- Guides eight Ø4.5 mm leads out of a robot's elbow pivot and gives them a core to wind on, as a clock spring, while the joint turns 260 degrees.
- Datum: the outer end of the steel pivot; heights run outward along its axis.
- Pivot: Ø40 bore, 21.5 mm long. Recess at the outer end Ø60.5, 3 mm deep. Its floor is solid steel apart from four Ø8 screw holes on Ø51, at 45 degrees to the arm's axes.
- Pocket for the wound leads: Ø98, closed by a cover 32 mm above the datum.
- The leads come as two flat bands of four, one on each side, and must be tied so that they can't pull.
- They may not bend tighter than 16 mm radius at their centre.
- Their plugs are already on when the spool is fitted: 14 mm across on four leads, while the other four end in pairs, one pair from each band, in two connectors of 10 x 20 mm.
- Greased; light loads. 300 a year.

The plugs decide the shape. They can't be threaded through a closed ring, so the leads must go in from the side.

The core is a tube of Ø28 with a 3 mm wall, which bends a 4.5 mm lead to 16.25 mm. It runs up to 30.5 mm, 1.5 short of the cover, and down through the pivot's bore. Two ribs, 10 mm wide, centre it there and leave a passage on each side for one band. A groove across the ribs takes a cable tie.

The flange that sits in the recess is split into two halves of 150 degrees. The leads slip in through the gaps between them. Each half has one countersunk M3 on Ø50.5, placed between the pivot's own screws.

Ribs, split flange and long core would need a mould with several slides, or much milling. Sintered PA12 builds them in one piece with no tool, which suits 300 a year. It is tumbled smooth, since the leads rub on it.

The model, in CadQuery:

```python
"""Elbow spool. z = 0 lies at the pivot's inner end; the datum, its outer end, is at z = 21.5, and z runs outward."""

import math
import cadquery as cq

lead = 0.5


def ring(d, count, start=0.0):
    """Spots at even steps on a circle."""
    return [polar(d / 2, start + 360 * k / count) for k in range(count)]


def polar(r, angle):
    return (r * math.cos(math.radians(angle)), r * math.sin(math.radians(angle)))


width, collar_length, bore, clip_thickness, tip = 10, 7, 40, 1.5, 3
journal_length = collar_length + width + clip_thickness + tip
journal_pilot = 2
spool_d, spool_bore, spool_flange, spool_recess, spool_play, spool_gap = 28, 22, 60, 3, 0.5, 1.5  # play: on the diameters; gap: at the core's ends
spool_rib, spool_rib_angle, spool_half, spool_tie, spool_tie_z = 10, 115, 75, (37, 39.4, 4.8), 3.5  # the ribs stand that many degrees on from the leads
spool_spots, spool_screw, screw_clear = ring(50.5, 2), 3, 3.4

elbow_far = -56
cable_y = (-67, -101)
cable_cover_depth, cover_wall = 10, 3.5
coil_floor, coil_hand = elbow_far + journal_pilot - journal_length, -1
spool_seat = journal_length - spool_recess
coil_width = coil_floor - cable_y[1] + cable_cover_depth - cover_wall  # from the journal's end to the link's cover


def countersink(size):
    return 2.24 * size  # ISO 10642


def sector(radii, middle, half):
    """The closed outline of a part of a ring, half degrees to each side, at the flange's seat."""
    inner, outer = [[polar(r, middle + k * half) for k in (-1, 0, 1)] for r in radii]
    return (
        cq.Workplane("XY", origin=(0, 0, spool_seat))
        .moveTo(*inner[0])
        .threePointArc(inner[1], inner[2])
        .lineTo(*outer[2])
        .threePointArc(outer[1], outer[0])
        .close()
    )


angle, face = 90 + coil_hand * spool_rib_angle, journal_length
top, pilot, window = face + coil_width - spool_gap, (bore - spool_play) / 2, bore / 2 + lead
groove, groove_top = spool_tie[0] / 2, spool_tie_z + spool_tie[2] + spool_play

ribs = (
    cq.Workplane("XZ")
    .polyline([(spool_bore / 2, spool_gap), (pilot - 1, spool_gap), (pilot, spool_gap + 1), (pilot, spool_tie_z),
               (groove, spool_tie_z), (groove, groove_top), (pilot, groove_top), (pilot, spool_seat),
               (window + 1, spool_seat), (window + 1, face), (spool_bore / 2, face)])
    .close()
    .revolve(360, (0, 0, 0), (0, 1, 0))
    .intersect(cq.Workplane("XY").box(spool_flange, spool_rib, 2 * top).rotate((0, 0, 0), (0, 0, 1), angle))
)

core = (
    cq.Workplane("XY", origin=(0, 0, spool_gap))
    .circle(spool_d / 2)
    .circle(spool_bore / 2)
    .extrude(top - spool_gap)
    .faces("<Z").edges(cq.selectors.RadiusNthSelector(-1)).fillet(1.5)
    .faces(">Z").edges(cq.selectors.RadiusNthSelector(-1)).fillet(1)
)

part = ribs.union(core)
for middle in (angle, angle + 180):
    part = part.union(sector((window, spool_flange / 2), middle, spool_half).extrude(spool_recess).edges("|Z").fillet(3))

result = (
    part.copyWorkplane(cq.Workplane("XY", origin=(0, 0, face)))
    .pushPoints(spool_spots)
    .cskHole(screw_clear, countersink(spool_screw), 90)
)
```
